One axle carries the pedal, both springs and the striker of a snap mouse trap. From its middle outward on each side it runs in 2.2 mm holes in plastic walls at 3.8 to 6 mm and at 20.5 to 21.5 mm, where the hole's floor slopes down outward at 35° from 20.6 mm to leave room for a bend, and outside the latter lies an upright slot, 3.2 mm wide at the axle and 3.6 mm at the floor 10.6 mm below, in which the end can be secured; a spring lifts the axle with 22 N about 7 mm out, and the striker's eye lifts it with 6 N at 19.1 mm, reversing at each firing. It goes in last, pushed from one side through all the other pieces by hand, must not work loose or turn, and is needed 500,000 times a year for damp cellars.

Bent ends need no clips or nuts, and the slots are there to hold them. So the axle is a 2 mm wire with a 10 mm leg at each end, turned down into its slot. The legs stop the axle from sliding and turning, and end 0.6 mm above the floor.

One leg is bent beforehand. The other can only be bent after the wire has passed through the holes, which asks for soft steel: a low-carbon cold-heading grade, zinc plated. It is strong enough, because the spring's lift acts only about 2 mm from the middle of the inner wall. 22 N × 2 mm / 0.785 mm³ is some 56 MPa.

The bends have a 2 mm centre-line radius, which brings the legs down at 22.6 mm from the middle, just clear of the slots' floors. A 0.3 mm chamfer on the ends helps the wire find its holes.

CAD program (CadQuery, mm):

```python
"""Axle."""

import cadquery as cq

AXLE_D = 2
AXLE_BEND_R = 2
AXLE_LEG = 10
AXLE_LEG_Y = 22.6
AXLE_TAIL, AXLE_POINT = 10, 0.3  # the far end is chamfered to find its holes, and bent down into its slot after fitting

path = (
    cq.Workplane("YZ")
    .moveTo(-AXLE_LEG_Y, -AXLE_LEG)
    .lineTo(-AXLE_LEG_Y, -AXLE_BEND_R)
    .tangentArcPoint((AXLE_BEND_R, AXLE_BEND_R))
    .lineTo(AXLE_LEG_Y - AXLE_BEND_R, 0)
    .tangentArcPoint((AXLE_BEND_R, -AXLE_BEND_R))
    .lineTo(AXLE_LEG_Y, -AXLE_TAIL)
)

axle = (
    cq.Workplane("XY", origin=(0, -AXLE_LEG_Y, -AXLE_LEG))
    .circle(AXLE_D / 2)
    .sweep(path)
    .faces("%PLANE")
    .edges()
    .chamfer(AXLE_POINT)
)

result = axle
```
